Four main leads leave the generator's stator side by side, and in a short circuit they try to throw each other apart. This block braces them where they pass through a steel wall of the frame.

The leads have soft silicone insulation, 22.5 mm thick, and lie in one row, 28 mm apart. Take the row's middle as the datum. The wall has a slot for them that reaches 18 mm to each side of the row. On the side away from the shaft it has two M6 threads, 30 mm from the row and 28 above and below its middle. The frame's side sheet is 50 mm from the row.

From the shaft's side, a cap 20 mm thick closes over the leads. It has two holes for M6 screws, 66 mm above and below the middle and 12.5 mm from the wall.

The leads carry 451 A, and 3.5 kA in a short circuit, with a first peak 2.5 times as high. About 0.3 m of each lead hangs on this support, in warm air. One per generator, 40 a year.

The block has to grip four live leads firmly without putting steel around any one of them, which their current would heat. GPO-3, a glass-polyester laminate, insulates, isn't magnetic and stays stiff in warm air. At 40 a year it is sawn to a block, milled and drilled, with no mould.

Between neighbours the first peak gives 2×10⁻⁷ × 8750² / 0.028 = 550 N/m, or about 160 N on 0.3 m of lead. The block is 152 × 39 × 25 mm. It has four half-round seats of 22 mm diameter, 0.5 less than the leads, so the cap squeezes the silicone and nothing rattles. Between the seats stand 6 mm of laminate.

Two 6.6 mm holes take the screws into the wall. They lie 30 mm from the row, level with the gaps between leads, and nearly 16 mm of laminate remain between them and the seats' depth. The cap's screws go into M6 threads 17 mm deep, outside the outermost leads. The block ends 11 mm short of the side sheet.

CAD program (CadQuery, mm):

```python
"""Lead cleat. Braces the main leads against a short circuit, with no steel between the phases"""

import cadquery as cq

BAR_XS = (-135, -70, -5, 60)
MAIN_LEAD_D = 22.5
MAIN_LEAD_PITCH = 28
CLEAT_L = 152
CLEAT_T = 25
CLEAT_BASE_W = 39
CLEAT_SCREW_Y = 66
CLEAT_FOOT_X = 30
CLEAT_TAP_L = 17
CLEAT_BORE_D = MAIN_LEAD_D - 0.5
CLEARANCE = {4: 4.3, 5: 5.5, 6: 6.6, 8: 9, 10: 11, 12: 13.5, 16: 17.5, 20: 22}


def both(size):
    return -size / 2, size / 2


CLEAT_BORES = [(0, (1.5 - k) * MAIN_LEAD_PITCH) for k in range(len(BAR_XS))]
CLEAT_FEET = [(CLEAT_FOOT_X, y) for y in both(2 * MAIN_LEAD_PITCH)]
CLEAT_SCREWS = [(y, CLEAT_T / 2) for y in both(2 * CLEAT_SCREW_Y)]


def cleat_half(wide):
    """The main leads pass along Z, and the halves meet at x = 0."""
    return (
        cq.Workplane("XY")
        .box(wide, CLEAT_L, CLEAT_T, centered=(False, True, False))
        .pushPoints(CLEAT_BORES)
        .circle(CLEAT_BORE_D / 2)
        .cutThruAll()
    )


cleat = (
    cleat_half(CLEAT_BASE_W)
    .pushPoints(CLEAT_FEET)
    .circle(CLEARANCE[6] / 2)
    .cutThruAll()
    .copyWorkplane(cq.Workplane("YZ"))
    .pushPoints(CLEAT_SCREWS)
    .circle(6 / 2)
    .cutBlind(CLEAT_TAP_L)
)

result = cleat
```
